Between the sensing tube of a vacuum gauge and its gear sector, a connecting piece carries the tube's 4.7 mm of travel. Any lost motion here shows on the dial.

- **Joints:** two equal shoulder screws, one on the tube's tip and one on the sector. Shoulder 3.45 mm diameter and 1 mm long, head 5 mm.
- **Position:** at zero the screws are 31.45 mm apart. Both shoulders stand on faces in the same plane.
- **Motion:** the piece swings a few degrees at the tip and up to about 25° against the sector. It must never bind.
- **Force:** 0.4 N at most, push or pull. The gauge's hairspring pulls the sector toward zero, so it is normally a push.
- **Room:** the sector's axle, 4.2 mm thick, can be as near as 9 mm to the sector's screw.
- **Conditions:** no lubricant, -60 to +60 °C, ten years.

Plan for 10,000 a year.

With both joints in one plane, a straight flat strip is enough. It is blanked from 0.8 mm brass C260, which runs dry on the screws.

The two eyes are reamed to 3.5 mm, 31.45 mm apart. Each has 0.05 mm of play on its shoulder, and the two add up to 0.1 mm. Against 4.7 mm of travel that is 2.1%, so a punched hole with a torn edge would not do. The hairspring presses both joints one way, so the dial shows this play only where the force reverses.

The shoulders are 1 mm long and the strip is 0.8 mm thick, so 0.2 mm stays free under the heads and the joints cannot be clamped by tightening.

The strip is 6.4 mm wide with rounded ends. That leaves 1.45 mm beside each eye, more than the thickness, so the holes can be punched without bulging the edge. It also stays clear of the sector's axle: at most 3.5 + 2.1 = 5.6 mm out of the 9 mm.

Strength decides nothing. As a strut it would buckle at about π² x 110,000 x 0.273 / 31.45² = 300 N, and it carries 0.4 N.

The part in CadQuery (millimetres):

```python
"""Link."""

from math import cos, radians, sin
import cadquery as cq


def polar(r, angle):
    return r * cos(radians(angle)), r * sin(radians(angle))


SEAT_FLOOR = 3
TUBE_R = 54
TUBE_ARC = 245
TUBE_END = 6
COIL = cq.Vector(-SEAT_FLOOR - TUBE_END, 0, 0)
TIP = (
    cq.Location(COIL)
    * cq.Location((0, 0, 0), (0, 0, 1), 270 - TUBE_ARC)
    * cq.Location((TUBE_R, -TUBE_END, 0))
)
MODULE = 0.3
PINION_TEETH = 18
SECTOR_TEETH = 198
MESH_PLAY = 0.05
ARBOR_ANGLE = -35
TEETH_ANGLE = 138
TAIL = 11
TIP_EYE = (-11, 3.5)
EYE_D = 3.5
SWEEP = 270
RATIO = SECTOR_TEETH / PINION_TEETH
SECTOR_ANGLE = ARBOR_ANGLE + 180 - TEETH_ANGLE + SWEEP / RATIO / 2
ARBOR_AT = polar(MODULE * (PINION_TEETH + SECTOR_TEETH) / 2 + MESH_PLAY, ARBOR_ANGLE)
TIP_PIN = cq.Vector((TIP * cq.Location((*TIP_EYE, 0))).toTuple()[0])
TAIL_PIN = cq.Vector(*ARBOR_AT) + cq.Vector(*polar(TAIL, SECTOR_ANGLE))
LINK_L = (TIP_PIN - TAIL_PIN).Length

result = (
    cq.Workplane("XY")
    .center(LINK_L / 2, 0)
    .rect(LINK_L + 2 * 3.4, 6.4)
    .extrude(0.8)
    .edges("|Z")
    .fillet(3)
    .faces(">Z")
    .workplane(origin=(0, 0, 0))
    .pushPoints([(0, 0), (LINK_L, 0)])
    .hole(EYE_D)
)
```
